Two of these carry the deck of a rack-lifting vehicle, one along each side; 600 a year. Lengths are from the vehicle's middle. Below is a steel frame plate reaching 136 mm each way, and the deck's underside is 38 mm above it. The deck is held by M8 screws from above at 60 and 225 mm each way, and M12 screws with 18 mm heads must pass down to the plate at 114 mm each way. The body's opening ends at 272 mm, and 25 mm of finger room has to remain. A 300 kg rack, 100 mm off centre, puts up to 1.3 kN on one end screw while the vehicle brakes.

The beam fills a fixed 38 mm height and overhangs the plate. Steel channel of 50 x 38 x 5 mm, laid legs down, has that height as it comes, so I only saw it to 490 mm and drill it. The 5 mm is its back: rolled channel of this size has tapered legs of about 7 mm, where the program draws 5 mm. Order it as rolled; the nuts and screw heads still fit between the legs, and the sum below, with 5 mm legs, is on the safe side. It ends 27 mm short of the opening. The legs are welded to the frame plate.

The overhang decides the strength. From the plate's edge to the end screw is 89 mm, so the moment is 1,300 x 89 = 116 Nm. The channel's modulus at the leg tips is about 3,300 mm³, which gives 35 MPa in S235.

The 5 mm back is thin for M8 threads. It has four 10.5 mm holes that centre weld nuts on its underside. Two 22 mm holes let the M12 heads and their key pass down inside the channel.

CAD program (CadQuery, mm):

```python
"""Long beam."""

import cadquery as cq

BOX_X = 136
CHANNEL = (50, 38, 5)
BEAM_LONG = 490
DECK_SCREW_XS = (-225, -60, 60, 225)
WELD_NUT_HOLE = 10.5  # for the collar of DIN 929 M8
SLEEVE_D = 44
GUIDE_X = BOX_X - SLEEVE_D / 2


def channel(long):
    """Along x, its back at z = 0; in the frame it lies legs down."""
    wide, high, wall = CHANNEL
    half = [(wide / 2, 0), (wide / 2, high), (wide / 2 - wall, high), (wide / 2 - wall, wall)]
    corners = half + [(-y, z) for y, z in reversed(half)]
    return cq.Workplane("YZ").polyline(corners).close().extrude(long / 2, both=True)


beam = (
    channel(BEAM_LONG)
    .copyWorkplane(cq.Workplane("XY"))
    .pushPoints([(x, 0) for x in DECK_SCREW_XS])
    .circle(WELD_NUT_HOLE / 2)
    .cutBlind(CHANNEL[2])
    .pushPoints([(-GUIDE_X, 0), (GUIDE_X, 0)])
    .circle(22 / 2)
    .cutBlind(CHANNEL[2])  # the M12 screws pass here
)

result = beam
```
